- Where a grab's curved shell stands out beyond the box of its tine, this part props up the overhanging wing from behind.
- The shell is 8 mm thick, with an outside radius of 340 mm about an axis parallel to the hinge. Its wing ends 203 mm from the box's side plate.
- The side plate stands square to the shell. A pin boss on it begins 120 mm above the shell, directly over this part.
- Load: at worst, the tine's whole share of the payload, 1.8 kN, hangs on the edge of one wing.
- Scrap falls on it and must not lodge. Welders can reach it only from outside.
- 600 a year, the same part for left and right.

Unpropped, the wing is a 203 mm cantilever. With 1.8 kN on its edge, spread over 180 mm of 8 mm plate, it bends at about 190 MPa. A prop that reaches 130 mm out leaves 73 mm free and brings this down to about 70 MPa.

A flat rib would do that, but it would leave a pocket for scrap on each side. I use a hollow wedge: one 5 mm S355 blank, laser-cut and folded once along its ridge. It starts about 70 mm up the side plate, well below the boss, and slopes down to a point on the shell. Its feet spread 90 mm to each side, so the load enters the side plate over a wide base.

The fold is about 79°, with a 10 mm inside radius. The lower edges are cut to an arc whose inner corner follows the shell to within 0.2 mm, and the square-cut edge leaves a groove outside for the weld. Both flanks are alike, so one part fits either side.

The part in OpenSCAD (millimetres):

```openscad
// Large wedge, drawn ridge down: x runs along the bend's axis, away from the side plate, and z points into the hollow.

$fn = 96;
eps = 0.01;

WELD_GAP = 0.1;  // from a flank's arc to the shell, measured along the ridge, at the arc's toe and middle
SHELL_R = 340;
WEDGE_T = 5;
WEDGE_BEND_R = 10;
high = 72;
long = 140;
half = 90;

// A folded stiffener between side plate and shell. In its seat x leaves the side plate, z rises off the shell.
function on_shell(y) = sqrt(SHELL_R^2 - y * y) - SHELL_R;

peak = [0, 0, high];
apex = [long, 0, 0];
seat_foot = [0, half, on_shell(half)];
ridge = (apex - peak) / norm(apex - peak);
slope = seat_foot - peak - ridge * ((seat_foot - peak) * ridge);
across = slope / norm(slope);
fold = acos(across.y);  // half the bend
setback = WEDGE_BEND_R * tan(fold);
wide = (seat_foot - peak) * across;

function to_shell(out) =
    let (start = peak + across * out)
    [(on_shell(start.y) - start.z) / ridge.z - WELD_GAP, out - setback];

// The corners of one flank: x along the ridge, y away from the bend
heel = [-across.x * setback / ridge.x, 0];
toe = to_shell(setback);
middle = to_shell((setback + wide) / 2);
foot = [(seat_foot - peak) * ridge, wide - setback];

// Centre of the circle through three points
function centre(a, b, c) =
    let (u = b - a, v = c - a)
    a + [v.y * (u * u) - u.y * (v * v), u.x * (v * v) - v.x * (u * u)] / (2 * cross(u, v));

// Points of the shallow arc from a through b to c
function arc(a, b, c, steps = 48) =
    let (o = centre(a, b, c), p = a - o, q = c - o, sweep = atan2(cross(p, q), p * q))
    [for (i = [0:steps])
        let (t = sweep * i / steps)
        o + [p.x * cos(t) - p.y * sin(t), p.x * sin(t) + p.y * cos(t)]];

module wedge_flank() {
    // the strip below y = 0 runs into the bend
    polygon(concat(
        [heel, [heel.x, -eps], [toe.x, -eps]],
        arc(toe, middle, foot)
    ));
}

module bend() {
    rotate([0, 90, 0])
        rotate([0, 0, -fold])
            rotate_extrude(angle = 2 * fold)
                translate([WEDGE_BEND_R, heel.x])
                    square([WEDGE_T, toe.x - heel.x]);
}

union() {
    for (side = [0, 1])
        mirror([0, side, 0])
            rotate([fold, 0, 0])
                translate([0, 0, -WEDGE_BEND_R - WEDGE_T])
                    linear_extrude(WEDGE_T)
                        wedge_flank();
    bend();
}
```
